This sliding arm carries one end of a reel: a hook plate welded to its outer end takes 9.81 kN, 135 mm to one side of the arm's axis. Measured from the inner end, two 40 mm cross axles with guide blocks sit at 60 and 605 mm, 15 mm above the arm's middle to suit the tracks, the hook plate's near face is at 1,350 mm, and a drive bracket stands on top at 320 to 340 mm; a cable must pass down through the arm at 500 mm, in 25 mm grommets 35 mm off the middle, on the side away from the load. The tracks leave a gap 162 mm wide, the whole arm weighs about 145 kg with its attachments, and four are used a year.

The load is offset, so the arm is twisted as well as bent, and a closed square tube handles both. 150 × 150 × 6 fits the 162 mm gap with 6 mm to spare on each side.

The worst section is at the outer axle. The hook's middle is 757 mm beyond it, so payload and the arm's own weight give about 8.1 kN m. With the axle hole taken off, the section modulus is about 150 cm³ and the stress 54 MPa. The payload bends the hook end down by about 1 mm. Twist adds only about 5 MPa of shear.

The tube is S355, sawn to 1,350 mm. The axle holes go through both side walls and are reamed to 40 mm, 15 mm above the tube's middle, where they take little from its bending strength. The 25 mm cable holes pierce top and bottom.

The part in build123d (millimetres):

```python
"""Slide. Along z from its inner end, with y up and x away from the load."""

from build123d import *

AXLE_D = 40
BEAM_END = 985
END_T = 20
CHANNEL = (100, 50, 10)  # the four tracks
WIRE_X = -170
WIRE_DROP = 450
SLIDE, SLIDE_X, SLIDE_Z, SLIDE_Y = (150, 150, 6), -135, 35, (-50, 1300)
SLIDE_OUT = 400
BLOCK_L = 100
BLOCK_Y = (10, BEAM_END + END_T - SLIDE_OUT - BLOCK_L / 2)
SLIDE_HOLE = 25
UP = (Align.CENTER, Align.CENTER, Align.MIN)


def rod(d, length, start=(0, 0, 0), way=(0, 0, 1), mode=Mode.ADD):
    with Locations(Plane(start, z_dir=way).location):
        Cylinder(d / 2, length, align=UP, mode=mode)


def bore(d, length, start=(0, 0, 0), way=(0, 0, 1)):
    rod(d, length, start, way, Mode.SUBTRACT)


section = SLIDE
length = SLIDE_Y[1] - SLIDE_Y[0]
drilled = [(AXLE_D, SLIDE[0], (-SLIDE[0] / 2, CHANNEL[0] / 2 - SLIDE_Z, y - SLIDE_Y[0]), (1, 0, 0)) for y in BLOCK_Y] + [(SLIDE_HOLE, SLIDE[1], (SLIDE_X - WIRE_X, SLIDE[1] / 2, WIRE_DROP - SLIDE_Y[0]), (0, -1, 0))]

w, h, wall = section
with BuildPart() as tube:
    with BuildSketch():
        RectangleRounded(w, h, 2 * wall)
        RectangleRounded(w - 2 * wall, h - 2 * wall, wall, mode=Mode.SUBTRACT)
    extrude(amount=length)
    for hole in drilled:
        bore(*hole)

result = tube.part
```
